This jaw of a pair of hand crimping pliers rocks 18° on a 9 mm pin at (0, 15) and is driven by a 6 mm pin at (43, 25.2), in mm from the closing line below the first pin, x toward the tail, jaws shut. The opposing jaw has nest floors at (−38.6, −6.1) and (−15.8, −7.6), where 3.5 and 6.1 mm must remain, an indenter ending at (−27.3, 3.9) that needs 5.1 mm to the nest for 11 and 11.5 mm barrels, a stop land at y = 0 ahead of x = −45.2, and a slot 6.2 mm wide with its floor at (0, −3) to keep both jaws in step. Straps 8.6 mm apart and handle cheeks 8.9 mm apart enclose it, the station at x = −16 bears 30 kN and the tail 11 kN, and damp sites use 20,000 a year.

The jaw needs hard working faces and a tough body, so it is drop forged in 42CrMo4, milled and reamed, then hardened and ground to 8.5 mm. That leaves 0.05 mm to each strap. Bare 42CrMo4 would rust on damp sites and bind in that gap, so the ground jaw is phosphated and oiled.

- **Indenters:** their tips lie at y = −2.6 and −1.5, which leaves the 3.5 and 6.1 mm asked for. Panels sunk 2 mm into both sides thin the nose to 4.5 mm. The larger indenter then presses on 6.2 × 4.5 = 28 mm², against 53 mm² at full thickness, and needs about half the force.
- **Nest:** its floor is at y = 9, with 6.5 mm corner radii for the 11 and 11.5 mm barrels.
- **Stop:** the nose land lies at y = 0. The flat faces behind it stand back, so they cannot hold the jaws apart.
- **Timing:** a tooth 6 mm wide reaches y = −2.8, with 0.1 mm of play on each side of the slot.
- **Opening:** the heel slopes at 18° and meets the other jaw's heel.

The forging parts in the middle plane, with 6° of draft.

CAD program (FreeCAD, mm):

```python
"""Upper jaw."""

import FreeCAD as App
import Part
from FreeCAD import Vector
from math import cos, radians, sin, tan

JAW_EYE = (0, 15)  # jaw pin, in the jaw
TAIL_EYE = (43, 25.2)  # tail pin, in the shut jaw
HEEL = 18  # slope of the heels, which meet and stop the opening
JAW_BORE, PIN_BORE = 9, 6
JAW_T, NOSE_DEPTH, TAIL_DEPTH = 8.5, 2, 1.4  # thickness, and how deep the panels are sunk
FACE_STOCK, FORGE_DRAFT, FORGE_R, PANEL_DRAFT, PANEL_R = 1, 6, 2.5, 20, 2
CORNER_R = 2.1  # least inside radius of the milled bite
STUB, STUB_L = 3, 2.8  # half width and reach of the upper jaw's tooth, which runs in a slot of the lower and keeps the stations in line
RISE = 1.5  # under the straps the jaws part so far above the middle, which keeps the slot away from the lower pin
JAW_BACK = [(-48.3, 15, 10), (-21, 35, 16), (50.2, 33.4, 7), (50.2, 23.5, 6), (45.5, 16.4, 6), (15, 6.2, 4)]
UPPER_FORGED = [(5, -6.5, 4), (-5, -6.5, 4), (-9, -3.5, 4), (-21.5, -3.5, 4), (-27.5, 13, 3.5), (-33.5, -4.5, 4), (-48.3, -4.5, 4)]
TAIL_PANEL = [(5, 30.9, 4), (35, 30.7, 1), (33.3, 23.9, 12), (37, 17.4, 1), (13, 9.7, 1.5), (5, 24, 4)]
UPPER_PANEL = [(-44.6, -9, 0), (-44.6, 14, 6), (-18.4, 32.8, 6.5), (-8.7, -9, 0)]
heel = lambda x, rise, radius: (x, rise + x * tan(radians(HEEL)) - JAW_EYE[1] * (1 / cos(radians(HEEL)) - 1), radius)
UPPER_BITE = [
    (-56, 0, 0), (-45.7, 0, 0.5), (-45.2, 2.6, CORNER_R), (-41.4, 2.6, CORNER_R),  # nose land, relief
    (-40.6, -2.6, 1.8), (-36.4, -2.6, 1.8),  # first indenter
    (-32.6, 9, 6.5), (-22, 9, 6.5),  # second nest
    (-18.8, -1.5, 2.5), (-12.6, -1.5, 2.5),  # third indenter
    (-11.8, 2.7, CORNER_R), (-8, 2.7, CORNER_R), (-7.5, 0.4, 0.4),  # relief
    (-STUB, RISE + 0.5, CORNER_R), (-STUB, -STUB_L, 1.8), (STUB, -STUB_L, CORNER_R), heel(STUB, RISE, CORNER_R), heel(20, RISE, 0)]


def outline(corners, z=0, grow=0):
    """A closed wire from corners (x, y, radius), at height z and offset outwards by grow."""
    clockwise = sum(a[0] * b[1] - a[1] * b[0] for a, b in zip(corners, corners[1:] + corners[:1])) < 0
    if clockwise:
        corners = corners[::-1]
    rounds = []
    for before, (x, y, radius), after in zip(corners[-1:] + corners[:-1], corners, corners[1:] + corners[:1]):
        point = Vector(x, y, z)
        back = (Vector(before[0], before[1], z) - point).normalize()
        ahead = (Vector(after[0], after[1], z) - point).normalize()
        inwards = (back + ahead).normalize()
        half = back.getAngle(ahead) / 2
        shift = grow if ahead.cross(back).z > 0 else -grow  # hollow corners tighten as the outline grows
        point = point - inwards * (shift / sin(half))
        if radius:
            radius += shift
            reach = radius / tan(half)
            rounds.append((point + back * reach, point + inwards * (radius / sin(half) - radius), point + ahead * reach))
        else:
            rounds.append((point, None, point))
    edges = []
    for (start, middle, end), following in zip(rounds, rounds[1:] + rounds[:1]):
        if middle is not None:
            edges.append(Part.Arc(start, middle, end).toShape())
        edges.append(Part.LineSegment(end, following[0]).toShape())
    return Part.Wire(edges)


def panel(corners, depth):
    """The body that sinks a panel into the upper face, with drafted sides."""
    height = JAW_T / 2
    floor = outline(corners, JAW_T / 2 - depth)
    rim = outline(corners, JAW_T / 2 - depth + height, height * tan(radians(PANEL_DRAFT)))
    return Part.makeLoft([floor, rim], True, True)


def jaw_forging():
    """The jaw as it leaves the dies: parted in the middle, with sunk panels and stock on faces and bite."""
    height = JAW_T / 2 + FACE_STOCK
    corners = JAW_BACK + UPPER_FORGED
    half = Part.makeLoft([outline(corners), outline(corners, height, -height * tan(radians(FORGE_DRAFT)))], True, True)
    half = half.makeFillet(FORGE_R, [e for e in half.Edges if e.BoundBox.ZMin > JAW_T / 2])
    nose = panel(UPPER_PANEL, NOSE_DEPTH)
    nose = nose.makeFillet(PANEL_R, [e for e in nose.Edges if e.BoundBox.ZMax < JAW_T / 2])
    half = half.cut(panel(TAIL_PANEL, TAIL_DEPTH)).cut(nose)
    return half.fuse(half.mirror(Vector(0, 0, 0), Vector(0, 0, 1)))


def jaw_side():
    """All that lies on the jaw's side of its milled bite."""
    side = outline(UPPER_BITE + [(60, UPPER_BITE[-1][1], 0), (60, 40, 0), (UPPER_BITE[0][0], 40, 0)], -JAW_T / 2)
    return Part.Face(side).extrude(Vector(0, 0, JAW_T))


result = (
    jaw_forging()
    .common(jaw_side())
    .cut(Part.makeCylinder(JAW_BORE / 2, 2 * JAW_T, Vector(*JAW_EYE, -JAW_T)))
    .cut(Part.makeCylinder(PIN_BORE / 2, 2 * JAW_T, Vector(*TAIL_EYE, -JAW_T)))
)
Part.show(result)
```
